One collar at each end of a robot's hollow tool shaft limits its stroke, and the lower one also carries the gripper. Same part for both: 1,200 a year.

The shaft is 20 mm outside and 14 inside, of hardened steel; its maker can add a flat or a small hole. At the lower end 15 mm of it is free, and the gripper needs the last 3 mm or more to centre on. The gripper takes three M4 screws evenly spaced on a 28 mm circle, and a 4 mm dowel on that circle midway between two of them.

The inner face lands on a rubber ring of 36 mm outside and 22 inside diameter, and enters a 39 mm hole as it does. Expect 380 N along the shaft and 8 N m about it, without any slip, as position depends on it. A 1.5 mm setting blade held radially must be able to find the collar's angle. Dry hall, often handled.

No slip rules out a plain clamp alone. I slit the collar and draw it shut with an M4 screw, which takes up all play, and add an M5 dog point screw whose 3.5 mm tip stands in a hole in the shaft's wall. If the clamp did nothing, 8 N m at a radius of 9.5 mm would put 840 N on the tip. With the 380 N along the shaft that makes 920 N, about 96 MPa in shear.

The slit is also where the setting blade goes. The clamp screw closes it by up to 0.1 mm, so a slit of 1.5 mm would shut the 1.5 mm blade out. I mill it 1.7 mm wide, which leaves the blade about 0.1 mm of play once the collar is clamped.

The outside is 36 mm, the same as the rubber and 1.5 mm clear of the hole all round, except at the clamp screw: the corner of its head stands about 1.2 mm out, which leaves 0.3 mm. At 11 mm long the collar leaves 4 mm of shaft for the gripper. Its threads and dowel hole run right through, placed clear of both screws.

C45 holds small threads that are used often. It is turned, then drilled, tapped and slit on the mill, and nickel plated against hands.

The model, in OpenSCAD:

```openscad
// Stop collar.

$fn = 96;

CLEAR_4 = 4.5;
LEAD_IN = 0.5;
PIN_D = 4;
QUILL_D = 20;
DOG_ANGLE = 240;

COLLAR_D = 36;
COLLAR_T = 11;
COLLAR_SLIT = 1.7;  // drawn shut by its screw, the slit still takes the 1.5 blade
COLLAR_SCREW_X = 14;
COLLAR_SEAT = 4;
COLLAR_SINK_D = 7.5;

// M4 threads and a dowel hole in the collar take the tool, which centres on the quill's end
TOOL_CIRCLE = 28;
TOOL_SCREWS = 3;
TOOL_START = 60;
TOOL_PIN_ANGLE = 120;

eps = 0.01;

function polar(r, degrees) = [r * cos(degrees), r * sin(degrees)];

// A place on an upright face whose normal points at that angle.
module facing(point, angle) {
    translate(point) rotate([0, 90, angle]) children();
}

module drilled(d, depth) {
    translate([0, 0, -depth]) cylinder(d = d, h = depth + eps);
}

module blank() {
    ri = QUILL_D / 2;
    ro = COLLAR_D / 2;
    rotate_extrude()
        polygon([
            [ri + LEAD_IN, 0],
            [ro - LEAD_IN, 0],
            [ro, LEAD_IN],
            [ro, COLLAR_T - LEAD_IN],
            [ro - LEAD_IN, COLLAR_T],
            [ri + LEAD_IN, COLLAR_T],
            [ri, COLLAR_T - LEAD_IN],
            [ri, LEAD_IN]
        ]);
}

module collar() {
    difference() {
        blank();

        translate([0, -COLLAR_SLIT / 2, -eps])
            cube([COLLAR_D, COLLAR_SLIT, COLLAR_T + 2 * eps]);

        facing([COLLAR_SCREW_X, -COLLAR_D / 2, COLLAR_T / 2], -90) {
            drilled(COLLAR_SINK_D, COLLAR_D / 2 - COLLAR_SEAT);
            drilled(CLEAR_4, COLLAR_D / 2);
            drilled(4, COLLAR_D);
        }

        for (k = [0 : TOOL_SCREWS - 1])
            translate([each polar(TOOL_CIRCLE / 2, TOOL_START + 360 * k / TOOL_SCREWS), COLLAR_T])
                drilled(4, COLLAR_T + eps);

        translate([each polar(TOOL_CIRCLE / 2, TOOL_PIN_ANGLE), COLLAR_T])
            drilled(PIN_D, COLLAR_T + eps);

        // its set screw's dog stands in the quill's wall
        facing([each polar(COLLAR_D / 2, DOG_ANGLE), COLLAR_T / 2], DOG_ANGLE)
            drilled(5, COLLAR_D / 2);
    }
}

collar();
```
